- A drone's fuselage back has an opening for its avionics hatch. This piece stiffens the opening's edge and seats the hatch.
- Datum: the fuselage nose, stations aft; y to each side of the centre line.
- Opening: station 617 to 814 mm, about 105 mm wide in front and 87 behind, corners of 6 mm radius.
- The shell and the hatch are both 1.25 mm thick and lie flush. The back is curved both ways: 67 mm above the axis in front, 54 behind.
- Four M3 hatch screws: station 630 at y = ±41, and station 805 at y = ±34. Each enters a bonded nut with a 9 mm flange, under this piece.
- Load: about 6 N of air suction on the hatch, and screw tension.
- Hands and circuit decks 66 mm wide must pass through.
- Yearly need: 150.

The seat must follow a double-curved shell, so a flat-cut frame would not bond all round. I form it from ASA sheet in a hollow tool, to 1.25 mm, and rout the outline and opening. ASA also bonds well to shells of the same plastic. It sits 0.12 mm under the shell, which is the glue line.

It reaches 4.2 to 5.3 mm under the shell at front and rear, as its ends are cut square to the sloping hatch, and 5 mm below the hatch's long edges at the sides. Inward, the land is only 6 mm wide along the sides, to keep the opening wide.

The ends carry the screws and need more. The screws stand 13 mm behind the front edge and 9 mm ahead of the rear one, so the lands are 19 and 15 mm. Both leave 6 mm from screw to inner edge, enough for the nut flange's 4.5 mm radius.

CAD program (build123d, mm):

```python
"""Rear rim, drawn in the plane of the hatch's long edges: the origin lies at station 617, 54.5 above the axis; x runs aft and 3.9 degrees down, z outward."""

import functools
import math
from bisect import bisect
from itertools import accumulate
from build123d import *

Z = Vector(0, 0, 1)
CUT, KEEP = Mode.SUBTRACT, Mode.INTERSECT
WALL = 1.25
BOND = 0.12  # glue line under a shell or skin
PAST = 0.25  # a half's body reaches so far past its parting
HULL = [(0, 0, 0, 0, 2, 2), (20, 30, 31, 24, 2.1, 2.1), (58, 50, 55, 40, 2.3, 2.2), (111, 66, 75, 53, 2.5, 2.4), (184, 77, 90, 63, 2.7, 2.5),
        (280, 83, 98, 70, 2.9, 2.6), (370, 84, 100, 72, 3, 2.6), (470, 82, 99, 72, 3, 2.6), (617, 72, 87, 67, 2.8, 2.8), (810, 56, 63, 54, 2.5, 2.8),
        (907, 47, 51, 46, 2.3, 2.6), (1070, 31, 31, 31, 2, 2), (1110, 27, 27, 27, 2, 2), (1160, 27, 27, 27, 2, 2)]
DRAFT = 1.5
HATCHES = {"front": (72, 329, 32.5, 50.5, 8), "rear": (617, 814, 54.5, 41, 6), "belly": (348, 498, -87, -84, 12)}
HATCH_SIDE = {"front": 1, "rear": 1, "belly": -1}
RIM_LAP, RIM_LAND = 5, 6  # a rim reaches so far under the shell, and under the hatch's sides
RIM_ENDS = {"front": (7, 12), "rear": (19, 15), "belly": (12, 12)}  # land under the hatch's front and rear edge
HATCH_SCREWS = {"front": [(103, 0)], "rear": [(630, 41), (805, 34)], "belly": [(354, 30), (492, 30)]}  # station, y to each side
KNOB_AT = 323
RIM_LUG_R = 9
M3_CLEAR = 3.4
M4_CLEAR = 4.5


def facing(at, way):
    """The place at a point whose z runs along a way."""
    return Location(Plane(Vector(at), z_dir=Vector(way)))


def spot(place, x=0, y=0, z=0):
    return (place * Pos(x, y, z)).position


def heading(place, way):
    return spot(place, *way) - place.position


def block(x, y, z, mode=Mode.ADD, on=Location()):
    """A box between limits."""
    with Locations(on * Pos(sum(x) / 2, sum(y) / 2, sum(z) / 2)):
        Box(abs(x[1] - x[0]), abs(y[1] - y[0]), abs(z[1] - z[0]), mode=mode)


def boss(at, way, d, length, mode=Mode.ADD):
    with Locations(facing(at, way)):
        Cylinder(d / 2, length, align=(Align.CENTER, Align.CENTER, Align.MIN), mode=mode)


def hole(at, way, d, depth):
    boss(at, way, d, depth, CUT)


def edge_of(inside, here, there):
    """Where a test that holds here stops holding on the way there."""
    for _ in range(24):
        middle = (here + there) / 2
        here, there = (middle, there) if inside(middle) else (here, middle)
    return here


def eased(rows, x):
    """The row at x, on curves that pass through the rows and never overshoot them."""
    k = min(max(bisect([r[0] for r in rows], x) - 1, 0), len(rows) - 2)
    rates = [[(v - u) / (b[0] - a[0]) for u, v in zip(a, b)] for a, b in zip(rows, rows[1:])]
    slopes = [rates[0], *([2 * p * q / (p + q) if p * q > 0 else 0 for p, q in zip(a, b)] for a, b in zip(rates, rates[1:])), rates[-1]]
    h = rows[k + 1][0] - rows[k][0]
    t = (x - rows[k][0]) / h
    return [(1 + 2 * t) * (1 - t) ** 2 * a + t * (1 - t) ** 2 * h * p + t * t * (3 - 2 * t) * b + t * t * (t - 1) * h * q
            for a, b, p, q in zip(rows[k], rows[k + 1], slopes[k], slopes[k + 1])][1:]


def steps(start, end, count):
    return [start + (end - start) * k / count for k in range(count + 1)]


def arch_width(half, high, power, rise):
    """Half the width of an arch at a share of its height: 2 is an ellipse, 3 is full. Full arches lean in by the draft."""
    lean = math.tan(math.radians(DRAFT)) * abs(high) * min(2 * (power - 2), 1)
    return (half - lean * rise) * max(1 - rise ** power, 0) ** (1 / power)


def arch(x, half, high, power=2, base=0):
    """Half a section across x, from right to left."""
    rises = [math.sin(t) ** (2 / power) for t in steps(0, math.pi / 2, 150)]
    right = [Vector(x, arch_width(half, high, power, r), base + (high - base) * r) for r in rises]
    run = [0, *accumulate((b - a).length for a, b in zip(right, right[1:]))]
    spots = [(bisect(run, s) - 1, s) for s in steps(0, run[-1], 7)[:-1]]
    points = [right[i] + (right[i + 1] - right[i]) * ((s - run[i]) / (run[i + 1] - run[i])) for i, s in spots]
    points += [Vector(x, 0, high), *(Vector(x, -p.Y, p.Z) for p in points[::-1])]
    lean = (half - arch_width(half, high, power, 0.001)) * 1000
    ways = [Vector(0, -lean, way * high).normalized() * (run[-1] / 7) for way in (1, -1)]
    return Edge.make_spline(points, ways, parameters=list(range(15)), scale=False)


def hull_row(x, side, inset=0):
    """Half width, height and fullness of the back (side 1) or belly (side -1)."""
    rows = [(math.sqrt(r[0]), *r[1:]) for r in HULL]
    before, here, after = (eased(rows, math.sqrt(x + d)) for d in (-0.2, 0, 0.2))
    half, belly, back = (v - inset * math.hypot(1, (b - a) / 0.4) for v, a, b in zip(here[:3], before, after))
    return (half, back, here[4]) if side > 0 else (half, -belly, here[3])


def hull_z(x, y, side, inset=0):
    half, high, power = hull_row(x, side, inset)
    return high * edge_of(lambda rise: arch_width(half, high, power, rise) >= abs(y), 0, 1)


def hull_spot(x, y, side, inset=0):
    """The place on the fuselage's outside over a point of the plan, z square to it and outward, sunk by inset."""
    slopes = [hull_z(x + dx, y + dy, side) - hull_z(x - dx, y - dy, side) for dx, dy in ((0.5, 0), (0, 0.5))]
    return facing((x, y, hull_z(x, y, side)), Vector(-slopes[0], -slopes[1], 1) * side) * Pos(0, 0, -inset)


@functools.cache
def hull(side, inset=0):
    """The back or the belly from the nose joint to the tail, as one loft."""
    stations = [s * s for s in steps(6.2, 31.6, 51)] + [1025, 1046, 1063, *range(1076, 1140, 10)]
    arches = [arch(x, *hull_row(x, side, inset), -side * PAST) for x in stations]
    return Solid.make_loft([Wire([a, Edge.make_line(a @ 1, a @ 0)]) for a in arches])


@functools.cache
def hatch_outline(name, grow=0, ends=None):
    """A hatch's opening in plan, grown all round; ends: the growth at its front and rear, if that differs."""
    def at_sill(x):
        half, high, power = hull_row(x, HATCH_SIDE[name])
        return arch_width(half, high, power, (first + (last - first) * (x - front) / (rear - front)) / high)

    front, rear, first, last, corner = HATCHES[name]
    ahead, behind = ends or (grow, grow)
    side = [(x, at_sill(x) + grow) for x in (front - ahead + (rear + behind - front + ahead) * t ** 1.3 for t in steps(0, 1, 12))]
    with BuildSketch() as sketch:
        with BuildLine():
            right = Spline(*side)
            left = Spline(*[(x, -y) for x, y in side])
            Line(right @ 0, left @ 0)
            Line(right @ 1, left @ 1)
        make_face()
        fillet(sketch.vertices(), max(corner + grow, 4))
    return sketch.face()


def rim_opening(name):
    """The front rim has a lug for its hatch's screw."""
    with BuildSketch() as sketch:
        add(hatch_outline(name, -RIM_LAND, tuple(-land for land in RIM_ENDS[name])))
        if name == "front":
            with Locations((HATCH_SCREWS[name][0][0] - 30, 0)):
                SlotCenterToCenter(60, 2 * RIM_LUG_R, mode=CUT)
            fillet([v for v in sketch.vertices() if abs(abs(v.Y) - RIM_LUG_R) < 0.01 and v.X < HATCH_SCREWS[name][0][0] - 1], 12)
    return sketch.face()


def sill(name):
    """The plane that a hatch's long edges lie in: x aft from its front edge, z outward."""
    front, rear, first, last, _ = HATCHES[name]
    return Location(Plane((front, 0, first), x_dir=(rear - front, 0, last - first), z_dir=Vector(first - last, 0, rear - front) * HATCH_SIDE[name]))


def on_sill(name, outline, inset=0):
    """An outline of the plan, laid on the fuselage and seen square to the sill."""
    def seen(point):
        return tuple(spot(sill(name).inverse(), point.X, point.Y, hull_z(point.X, point.Y, HATCH_SIDE[name], inset)))[:2]

    return Face(Wire([Edge.make_spline([seen(edge @ t) for t in steps(0, 1, 16)]) for edge in outline.edges()]))


def hatch_screw_spots(name, inset=0):
    return [hull_spot(x, side * y, HATCH_SIDE[name], inset) for x, y in HATCH_SCREWS[name] for side in (1, -1)[:1 + (y > 0)]]


def drilled(holes):
    for place, d, depth in holes:
        hole(place.position, heading(place, -Z), d, depth)


def hatch_holes(name, inset=0):
    """Holes in a hatch, or in its rim at that inset."""
    knob = [(hull_spot(KNOB_AT, 0, 1, inset - 1), M4_CLEAR)] if name == "front" else []
    return [(sill(name).inverse() * place, d, 4) for place, d in [(p, M3_CLEAR) for p in hatch_screw_spots(name, inset - 1)] + knob]


RIM_IN = WALL + BOND
name = "rear"

front, rear, *_ = HATCHES[name]
with BuildPart() as part:
    add(sill(name).inverse() * hull(HATCH_SIDE[name], RIM_IN))
    block((-RIM_LAP, rear - front + RIM_LAP), (-90, 90), (-RIM_LAP, 40), KEEP)
    extrude(on_sill(name, rim_opening(name), RIM_IN), 40, dir=Z, both=True, mode=CUT)
    add(sill(name).inverse() * hull(HATCH_SIDE[name], RIM_IN + WALL), mode=CUT)
    drilled(hatch_holes(name, RIM_IN))

result = part.part
```
